The part is the inner roof and walls of a small tunnel oven, 400 a year. Air inside reaches 180 °C, and heater tubes close to the walls bring the part itself to about 200 °C. x and y are from the oven's middle, z from the top of the base.

It hangs inside a painted hood, 778 long and 460 wide inside, and must not touch it. Four M5 screws at x ±230, y ±140 go up through 20 mm ceramic spacers to hangers at z 220. Insulation 20 thick goes on the outside.

The tray's edges below come up to z 0 at y ±171; the base's painted deck, its top at z 0, starts at y ±205 and, towards the ends, at x ±380. Heater frames 379.6 wide, with upper corners of radius 20, are welded inside. Frames, tubes, grille and insulation add 5 kg.

Through the roof pass a fan shaft of 8 at the centre, M8 probes at (−150, 0) and (270, 50), wire grommets for 16 mm holes at (±350, 50), and an M5 earth stud at (362, 0).

Paint would burn here, so the liner is bare 1 mm stainless 430. It is one laser-cut sheet: the brake folds the feet and, in small steps, the shoulders, whose 20 mm radius also lets the insulation drape without a sharp crease.

It is 382 mm wide, 774 mm long and reaches z 200, where the spacers meet it. That leaves 2 mm at each end of the hood. Heated by 180 K, the length grows by 774 × 10.5 × 10⁻⁶ × 180 = 1.5 mm, shared between both ends. The 6.5 mm screw holes leave 0.75 mm round each M5 screw, and each hole moves about 0.4 mm.

The feet turn inward by 23 mm at z 2, over the tray's edges. This narrows the gap for hot air and stiffens the long lower edges, while the walls stay 14 mm from the painted deck along the sides. At both ends, the last 7 mm of each foot stands 2 mm above the deck. The fan shaft gets a 12 mm hole.

The part in FreeCAD (millimetres):

```python
"""Liner."""

import FreeCAD as App
import Part
from FreeCAD import Vector

SHEET = 1
WIRE_HOLE = 16
BOTH = (-1, 1)
LINER_L = 774
LINER_W = 382
LINER_H = 200
LINER_R = 20
LINER_FOOT = 2
LINER_FLANGE = 23
LINER_SCREW_Y = 140
DUCT_X = 350
DUCT_Y = 50
ROOF_DUCT_X = 270
PROBE_HOLE = 8.4
PROBE_AT = (-150, 0)
UPPER_BULB_AT = (ROOF_DUCT_X, DUCT_Y)
SHAFT_HOLE = 12
SPACER_X = 230
LINER_EARTH_AT = (362, 0)
LINER_SCREWS = [(x * SPACER_X, y * LINER_SCREW_Y) for x in BOTH for y in BOTH]


def bar(width, foot, height):
    """Square bar along the liner from foot to height."""
    return Part.makeBox(LINER_L, width, height - foot, Vector(-LINER_L / 2, -width / 2, foot))


def long_edges(shape, z):
    """Edges that run along the liner at height z."""
    return [e for e in shape.Edges
            if e.BoundBox.XLength > LINER_L / 2 and abs(e.CenterOfMass.z - z) < 1e-4]


def rounded_bar(width, foot, height, shoulder_r, foot_r):
    """Bar along the liner from foot to height, with round shoulders and feet."""
    shape = bar(width, foot, height)
    shape = shape.makeFillet(shoulder_r, long_edges(shape, height))
    return shape.makeFillet(foot_r, long_edges(shape, foot))


# Inverted U with round shoulders, standing on inward flanges
liner = rounded_bar(LINER_W, LINER_FOOT, LINER_H, LINER_R, 2 * SHEET).cut(
    rounded_bar(LINER_W - 2 * SHEET, LINER_FOOT + SHEET, LINER_H - SHEET, LINER_R - SHEET, SHEET)
)
opening = bar(LINER_W - 2 * LINER_FLANGE, LINER_FOOT, LINER_FOOT + 2 * SHEET)
liner = liner.cut(opening)

holes = []
for d, points in [(6.5, LINER_SCREWS), (WIRE_HOLE, [(s * DUCT_X, DUCT_Y) for s in BOTH]), (SHAFT_HOLE, [(0, 0)]),
                  (PROBE_HOLE, [PROBE_AT, UPPER_BULB_AT]), (5, [LINER_EARTH_AT])]:
    for x, y in points:
        holes.append(Part.makeCylinder(d / 2, 2 * SHEET, Vector(x, y, LINER_H - 2 * SHEET)))
liner = liner.cut(holes)

result = liner
Part.show(result)
```
